The plate closes the front end of a cart 2900 mm wide, from 80 mm above the floor up to the deck's underside at 784 mm. An electrical cabinet slides in through it, centred on the cart: 896 mm wide, from 119 to 515 mm high, with runners that make it 1016 mm wide between 310 and 370 mm. Lugs on its roof reach 555 mm, 150 to 210 mm from the centre line. Cable glands on the roof reach 541 mm near the middle. The runners rest on two 50 mm square rails, centred 488 mm out and 285 mm high, whose ends the plate must hold. Above the cabinet goes a 70 mm lamp with a 22 mm stem. Two bumpers, centred 1290 mm out and 140 mm high, each take two M6 screws 200 mm apart. The side covers start 52 mm behind its face. Thirty a year.

One sheet of 6 mm S235, laser-cut and folded back 50 mm at both corners, makes the end face and meets the side covers with a gap of 2 mm. The folds have a 15 mm inside radius, so nobody catches on a sharp corner.

The cabinet sets the opening. It is 1020 mm wide, 2 mm clear of the runners on each side, and its top is at 560 mm, 5 mm over the roof lugs. A small tab hangs down to 545 mm in the middle and still clears the glands. At rail height the plate reaches in to 463 mm from the centre line, which covers the rail ends and gives them something to be welded to. Below that the opening widens to 1060 mm and runs out through the bottom edge.

The lamp has a 22.5 mm hole at 660 mm. The bumper screws go into threads tapped in the plate, so nobody has to reach behind for nuts.

CAD program (FreeCAD, mm):

```python
"""Front plate. Y is the height over the floor, X starts at the cart's centre line, and Z runs from the outer face into the cart."""

import math

import FreeCAD as App
import Part
from FreeCAD import Vector

WIDTH = 2900
HEIGHT = 800
CLEARANCE = 80
PLATE = 16
END_T = 6
END_RETURN, END_R = 50, 15
UNDER = HEIGHT - PLATE
SIDES = (-1, 1)
PANEL_HOLE = 22.5  # IEC 60947-5-1
OPENING_W, OPENING_FOOT_W, OPENING_STEP_Z, OPENING_TOP = 1020, 1060, 245, 560
GUARD_W, GUARD_H = 40, 15
LAMP_Z = 660
BUMPER_X = 1290
BUMPER_Z = 140
BUMPER_PITCH = 200
RAIL = (50, 50, 4)
RAIL_X, RAIL_Z = 488, 285


def grid(pitch_x, pitch_y, centre=(0, 0)):
    """The corners of a hole pattern; a pitch of 0 leaves a pair."""
    return sorted({(centre[0] + i * pitch_x / 2, centre[1] + j * pitch_y / 2) for i in SIDES for j in SIDES})


def outline(*corners):
    """A face through corners (x, y), or (x, y, radius) where they are rounded."""
    points = [Vector(corner[0], corner[1], 0) for corner in corners]
    bends = []
    for i, corner in enumerate(corners):
        point = points[i]
        if len(corner) == 2:
            bends.append([point])
            continue
        radius = corner[2]
        back = (points[i - 1] - point).normalize()
        ahead = (points[(i + 1) % len(points)] - point).normalize()
        half_angle = back.getAngle(ahead) / 2
        setback = radius / math.tan(half_angle)
        middle = point + (back + ahead).normalize() * (radius / math.sin(half_angle) - radius)
        bends.append([point + back * setback, middle, point + ahead * setback])
    edges = []
    for i, bend in enumerate(bends):
        edges.append(Part.makeLine(bends[i - 1][-1], bend[0]))
        if len(bend) == 3:
            edges.append(Part.Arc(*bend).toShape())
    return Part.Face(Part.Wire(edges))


def both_halves(*corners):
    """The corners of the right half of an outline, followed by those of the left."""
    return [*corners, *((-c[0], *c[1:]) for c in reversed(corners))]


def u_profile(width, height, t, r):
    """A sheet with both edges folded up, seen along Y."""
    x = width / 2
    profile = outline(*both_halves((x, 0, r + t), (x, height), (x - t, height), (x - t, t, r)))
    return profile.rotated(Vector(0, 0, 0), Vector(1, 0, 0), 90)


BUMPER_SCREWS = [p for side in SIDES for p in grid(BUMPER_PITCH, 0, (side * BUMPER_X, BUMPER_Z))]


def front_cutouts():
    top, foot, rail_in = OPENING_W / 2, OPENING_FOOT_W / 2, RAIL_X - RAIL[0] / 2
    low, high = RAIL_Z - RAIL[1] / 2, RAIL_Z + RAIL[1] / 2
    opening = both_halves(
        (foot, 0), (foot, OPENING_STEP_Z, 4), (top, low), (rail_in, low, 6), (rail_in, high, 6), (top, high),
        (top, OPENING_TOP, 4), (GUARD_W / 2, OPENING_TOP, 4), (GUARD_W / 2, OPENING_TOP - GUARD_H, 8),
    )
    return [
        outline(*opening).extrude(Vector(0, 0, END_T)),
        Part.makeCylinder(PANEL_HOLE / 2, END_T, Vector(0, LAMP_Z, 0)),
    ]


cutouts = front_cutouts()

profile = u_profile(WIDTH, END_RETURN, END_T, END_R).translated(Vector(0, UNDER, 0))
plate = profile.extrude(Vector(0, CLEARANCE - UNDER, 0))
screws = [Part.makeCylinder(6 / 2, END_T, Vector(x, y, 0)) for x, y in BUMPER_SCREWS]
plate = plate.cut(cutouts + screws)

result = plate
Part.show(result)
```
